Nine coils of 1 mm wire have to be linked, three in series per phase and the phases in delta, at the rear of a motor that draws 17.5 A peak through three 1.5 mm² leads. With each tooth taken as the x axis from the motor's centre, its coil ends come out at (22.8, 4.5) and (28.2, −6.7) mm; the teeth lie 40 degrees apart, the first at 45 degrees, anticlockwise from the horizontal as seen from the rear, and the ends reach 15 mm behind the iron. Plastic cheeks at radii of 21.2 to 22.2 and 30.1 to 31.3 mm offer a seat 12.5 mm behind the iron, a 38 mm ring magnet on the shaft passes through the middle at assembly, the leads go on to a slot 29.5 mm below the axis, and 1,000 motors are built a year.

Eighteen coil ends and three leads must meet in a few millimetres of height. Joining them by hand with sleeved wire would invite mistakes, so the links go into a circuit board of FR4 with four copper layers, where they can cross.

The board is a ring with a 43 mm bore, which passes the ring magnet with 2.5 mm all round. Its 64 mm outside covers the outer cheeks, so it sits flat while it is soldered. At 1.6 mm thick its rear face is 14.1 mm behind the iron, and each coil end stands 0.9 mm proud for its solder.

The coil holes are 1.3 mm for the 1 mm wire. Three 1.9 mm holes for the leads lie side by side at 4 mm pitch, 26.2 mm below the axis, so that the leads run almost straight to their slot.

The model, in FreeCAD:

```python
"""Connection ring. Its four copper layers link the coils in delta; the eighteen coil ends and the three leads are soldered through it.

Seen from the motor's rear, with y up. z = 0 is the ring's front face, 12.5 mm behind the iron; only coil_runs counts z from the iron's front end.
"""

import math
import FreeCAD as App
import Part
from FreeCAD import Vector

TIE_BEARING = 45
SLOTS, SHEETS, SHEET_T = 9, 140, 0.5
STACK_L = SHEETS * SHEET_T
TOOTH_W = 7.5
SLOT_PITCH = 360 / SLOTS
LINER_T = 0.25
WALL = 1.2
CAP_R = TOOTH_W / 2 + LINER_T
WIRE_PITCH = 1.08
FIRST_TURN = 22.8
LAYERS = [(0, 6), (6, 1), (2, 5)]  # first and last place of each, from the shoe outward: 17 turns, and a lane of 3.4 for the 2.2 mm needle
LAYER_RISE, TAIL = 1.6, 15  # how far each layer's bends stand over the last one's, and the wire's ends over the stack
TERMINAL_D = 64
TERMINAL_BORE = 43
TAIL_HOLE, LEAD_HOLE, LEAD_Y, LEAD_PITCH = 1.3, 1.9, -26.2, 4
BOARD_T = 1.6


def polar(r, bearing):
    return r * math.cos(math.radians(bearing)), r * math.sin(math.radians(bearing))


def rotated(point, bearing):
    c, s = polar(1, bearing)
    return point[0] * c - point[1] * s, point[0] * s + point[1] * c


def row(k, ways, pitch):
    return (k - (ways - 1) / 2) * pitch


TEETH = [TIE_BEARING + k * SLOT_PITCH for k in range(SLOTS)]
LEAD_PADS = [(row(k, 3, LEAD_PITCH), LEAD_Y) for k in range(3)]


def coil_runs():
    """The coil's straight runs through the two slots, in winding order: (x, y, z where it begins, z where it ends)."""
    turns = [(layer, place) for layer, (first, last) in enumerate(LAYERS) for place in sorted(range(min(first, last), max(first, last) + 1), reverse=first > last)]
    rear = [STACK_L + z for z in (TAIL, *[WALL + LAYER_RISE * (one[0] + other[0]) / 2 for one, other in zip(turns, turns[1:])], TAIL)]
    runs = []
    for k, (layer, place) in enumerate(turns):
        x, y, front = FIRST_TURN + place * WIRE_PITCH, CAP_R + (layer + 0.5) * WIRE_PITCH, -WALL - LAYER_RISE * layer
        runs += [(x, y, rear[k], front), (x, -y, front, rear[k + 1])]
    return runs


COIL_STARTS, COIL_ENDS = ([rotated(coil_runs()[end], tooth) for tooth in TEETH] for end in (0, -1))

ring = Part.makeCylinder(TERMINAL_D / 2, BOARD_T)
holes = [Part.makeCylinder(TERMINAL_BORE / 2, BOARD_T)]
holes += [Part.makeCylinder(TAIL_HOLE / 2, BOARD_T, Vector(x, y, 0)) for x, y in COIL_STARTS + COIL_ENDS]
holes += [Part.makeCylinder(LEAD_HOLE / 2, BOARD_T, Vector(x, y, 0)) for x, y in LEAD_PADS]

result = ring.cut(holes)
Part.show(result)
```
